Under each side of a lifting deck, a track guides the top of a scissor stack. The deck frame is 945 mm long, and a 3 mm plate closes each end of the track within that length. Take the fixed pivot as datum: it lies 92 mm behind the frame's front and 24 mm below its underside. A second pin slides between 585 and 679 mm behind it.

Both pins carry 13.8 mm rollers, whose flanges run outside the track with their inner faces 60.4 mm apart. The arm ends are rounded to 20 mm radius about the pins, and the arms take up 42 mm across the track. The deck weighs about 11.5 kg. It carries 10 kg, which may hang 590 mm to one side of the middle and so lift the far track against its rollers. Two a year, for indoor use.

The track must carry the deck and also hold it down. I saw 60 × 40 × 3 mm channel in 6061, which can be welded to the deck frame, to 939 mm: the frame less its two end plates. The back lies against the frame. With the pins 24 mm down, the rounded arm ends clear the inside of the back by 1 mm.

The pivot hole and slot are cut through both walls on the router, 14 mm wide for the 13.8 mm rollers. The walls are 54 mm apart inside, which leaves 6 mm on each side of the arms.

Below the slot a 9 mm strip remains, and this is what resists uplift. A longer slot would leave a longer and weaker strip, so the slot runs only from 550 to 679.1 mm. That gives 35 mm to spare at the raised end.

CAD program (CadQuery, mm):

```python
"""Upper track, drawn upside down: its back lies on z = 0 and its front end at x = 0, 89 mm ahead of the fixed pivot."""

import math
import cadquery as cq


def cos(angle):
    return math.cos(math.radians(angle))


THIN_PLATE = 3
ARM_SPAN = 700
ARM_ANGLE = 15
LOWEST_ANGLE = 14  # the rollers stand at the ends of their slots
HALF_SPAN = ARM_SPAN / 2
REACH = HALF_SPAN * cos(ARM_ANGLE)
TRACK_W, TRACK_H, TRACK_WALL, TRACK_L = 60, 40, 3, 939
TRACK_PIVOT = 24  # from the channel's back to the pins
SLOT_W = 14
ROLLER_D = 13.8
SLOT_TO = round(ARM_SPAN * cos(LOWEST_ANGLE) - (SLOT_W - ROLLER_D) / 2, 1)
UPPER_SLOT_FROM = 550  # short, as the strip under it (on the fitted track) holds the deck down when the load hangs to one side
DECK_FRONT = -430
UPPER_TRACK_PIVOT = -REACH - DECK_FRONT - THIN_PLATE
pivot = UPPER_TRACK_PIVOT
slot_from = UPPER_SLOT_FROM

channel = (
    cq.Workplane("XY")
    .box(TRACK_L, TRACK_W, TRACK_H, centered=(False, True, False))
    .cut(
        cq.Workplane("XY", origin=(0, 0, TRACK_WALL))
        .box(TRACK_L, TRACK_W - 2 * TRACK_WALL, TRACK_H, centered=(False, True, False))
    )
)
openings = (
    cq.Workplane("XZ")
    .moveTo(pivot, TRACK_PIVOT)
    .circle(SLOT_W / 2)
    .moveTo(pivot + (slot_from + SLOT_TO) / 2, TRACK_PIVOT)
    .slot2D(SLOT_TO - slot_from + SLOT_W, SLOT_W)
    .extrude(TRACK_W, both=True)
)

result = channel.cut(openings)
```
